In a robot's wrist, three short shafts each carry a mitre gear at the inner end and a spur gear or belt pulley at the outer end. One design should serve all three, 900 a year.

Distances are from the point where the mitre gears' axes cross. The mitre gear has an 8 mm bore and sits from 14.3 to 29 mm. Two 608 bearings follow, at 29 to 36 and 47 to 54 mm, with an 8 mm lip seal between them at 37 to 42 mm. The outer wheel, also of 8 mm bore, starts at 54 mm and is 15 to 20 mm long. Both wheels take 2 × 2 × 10 mm keys and set screws. Another shaft, 12 mm thick with its sleeve, passes through the crossing point, and a cover begins at 76 mm. Torque is up to 1 N m, speed up to 3,900 rpm, in grease.

Bearings, seal and both wheels all have 8 mm bores, so the shaft is a plain 8 mm rod without steps. It can be cut from bright C45 bar and ground centreless, which is cheap for 900 a year.

It runs from 15 to 69 mm and is 54 mm long. That fills the mitre gear nearly to its inner face, keeps 9 mm from the crossing shaft's sleeve, and gives the outer wheel 15 mm of seat.

There is a key seat near each end, 10 mm long and 1.2 mm deep, both on the same side so that they are milled in one clamping. Even through a key seat, 1 N m makes only about 16 MPa of shear. The seal's lip is the harder task: at 3,900 rpm it would wear a groove in soft steel, so the shaft is hardened there before grinding. Small chamfers start the bearings.

The model, in build123d:

```python
"""Cross shaft."""

import math
from typing import NamedTuple
from build123d import *

LEAD_IN = 0.5
KEY_OUT = {2: 0.8, 4: 1.5, 5: 2}
PITCH = {3: 0.5, 4: 0.7, 5: 0.8, 6: 1, 8: 1.25, 10: 1.5, 12: 1.75, 16: 2}
DRILL_POINT = 140
UP = (0, 0, 1)
AHEAD = (1, 0, 0)
FAR = (0, 1, 0)


def facing(origin, normal, x=None):
    """A face of a piece: its normal points out of the metal."""
    return Plane(origin, x_dir=x or (FAR if abs(normal[0]) == 1 else AHEAD), z_dir=normal)


def xyz(v):
    return [round(c, 3) for c in v]


def both(*spots):
    """The spots and their mirror images across x = 0."""
    return [(side * x, y) for x, y in spots for side in (1, -1)]


def turns(corners):
    """Each corner (x, y), (x, y, radius) or (x, y, -chamfer) as (way in, middle of its arc or None, way out)."""
    out = []
    for before, here, after in zip(corners[-1:] + corners[:-1], corners, corners[1:] + corners[:1]):
        p, r = Vector(*here[:2]), here[2] if len(here) > 2 else 0
        a, b = ((Vector(*q[:2]) - p).normalized() for q in (before, after))
        half = math.radians(a.get_angle(b)) / 2
        run = r / math.tan(half) if r > 0 else -r
        out.append((p + a * run, p + (a + b).normalized() * (r / math.sin(half) - r) if r > 0 else None, p + b * run))
    return out


def outline(corners, at=Plane.XY):
    """A sketch from its corners."""
    edges, run = [], turns(corners)
    for (a, middle, b), (onward, _, _) in zip(run, run[1:] + run[:1]):
        if middle is not None:
            edges.append(Edge.make_three_point_arc(a, middle, b))
        edges += [Edge.make_line(p, q) for p, q in ((a if middle is None else b, b), (b, onward)) if (p - q).length > 1e-6]
    face = Face(Wire(edges))
    return at * (face if face.normal_at().Z > 0 else -face)


def section(corners):
    """The half section (radius, z) of a round piece."""
    return outline(corners, Plane.XZ)


def turned(corners, at=Plane.XY):
    return at * Solid.revolve(section(corners), 360, Axis.Z)


class Holes(NamedTuple):
    """Like holes in one face: drilled, tapped, reamed, flat (a counterbore or pocket), bored (a seat with a lead-in) or a slot between two spots."""
    kind: str
    face: Plane
    spots: list
    d: float
    depth: float
    through: float = 0  # of a tapped or reamed hole: the wall that its drill passes
    pitch: float = 0
    above: float = 0  # metal that stands above the face
    chip_room: float = 1.5  # under a blind reamed hole
    point: float = DRILL_POINT

    @property
    def core(self):
        return round(self.d - self.pitch + 0.01, 1) if self.kind == "tapped" else round(self.d - 0.2, 1)

    @property
    def drilled_to(self):
        return self.through or self.depth + (3.5 * self.pitch if self.kind == "tapped" else self.chip_room)

    def places(self, lift=0, at=Location()):
        return [at * self.face.location * Pos(x, y, lift) for x, y in self.spots]

    def threads(self):
        return [{"male": False, "d": self.d, "pitch": self.pitch, "from": xyz(a.position), "to": xyz(b.position)} for a, b in zip(self.places(), self.places(-self.depth))]


CENTRE = [(0, 0)]


def tapped(face, spots, m, depth, through=0, pitch=0, above=0):
    return Holes("tapped", face, spots, m, depth, through, pitch or PITCH[m], above)


def cut(*patterns):
    """Cuts patterns of holes in the piece that is being built."""
    for h in patterns:
        if h.kind == "slot":
            slot = Face(Wire([Edge.make_line(*h.spots)]).offset_2d(h.d / 2))
            add(h.face * Solid.extrude(slot, (0, 0, -h.depth)), mode=Mode.SUBTRACT)
            continue
        r, side = h.d / 2, [(h.d / 2, h.above), (h.d / 2, -h.depth)]
        if h.kind == "bored":
            side = [*([(r + LEAD_IN, h.above)] if h.above else []), (r + LEAD_IN, 0), (r, -LEAD_IN), (r, -h.depth)]
        if h.kind in ("tapped", "reamed") and h.drilled_to > h.depth:
            side += [(h.core / 2, -h.depth), (h.core / 2, -h.drilled_to)]
        point = h.core / 2 / math.tan(math.radians(h.point / 2)) if h.kind in ("tapped", "reamed") and not h.through else 0
        tool = turned([(0, h.above), *side, (0, side[-1][1] - point)])
        add([tool.moved(place) for place in h.places()], mode=Mode.SUBTRACT)


SMALL_SHAFT, SMALL_KEY, KEY_LONG = 8, 2, 10


def key_seat(d, z):
    """On +x of a shaft."""
    return Holes("slot", facing((d / 2, 0, z), AHEAD, UP), both(((KEY_LONG - SMALL_KEY) / 2, 0)), SMALL_KEY, SMALL_KEY - KEY_OUT[SMALL_KEY])


class Gear(NamedTuple):
    """Its teeth stand on z = 0, its hub above them; a key lies on +x, a set screw on +y."""
    module: float
    teeth: int
    wide: float
    bore: float
    hub: float = 0
    length: float = 0
    key: float = 0
    screw: int = 0

    @property
    def tip(self):
        return self.module * (self.teeth + 2)

    @property
    def screw_hole(self):
        wall = (self.hub - self.bore) / 2
        return tapped(facing((0, self.hub / 2, (self.wide + self.length) / 2), FAR), CENTRE, self.screw, wall + 1, wall + 1)


SPUR = Gear(1, 55, 8, SMALL_SHAFT, 18, 15, SMALL_KEY, 3)
TRAIN_AT = 61
CROSS_FROM, CROSS_TO = 15, TRAIN_AT + SPUR.wide
MITRE_KEY_AT = 22
CROSS_KEYS = [key_seat(SMALL_SHAFT, z) for z in (MITRE_KEY_AT, CROSS_TO - 6.5)]


def make_shaft(outside, bore, *seats):
    with BuildPart() as shaft:
        revolve(section(outside + [(bore / 2, outside[-1][1]), (bore / 2, outside[0][1])]), Axis.Z)
        cut(*seats)
    return shaft.part


CROSS_OUTSIDE = [(SMALL_SHAFT / 2, CROSS_FROM, -LEAD_IN), (SMALL_SHAFT / 2, CROSS_TO, -LEAD_IN)]

result = make_shaft(CROSS_OUTSIDE, 0, *CROSS_KEYS)
```
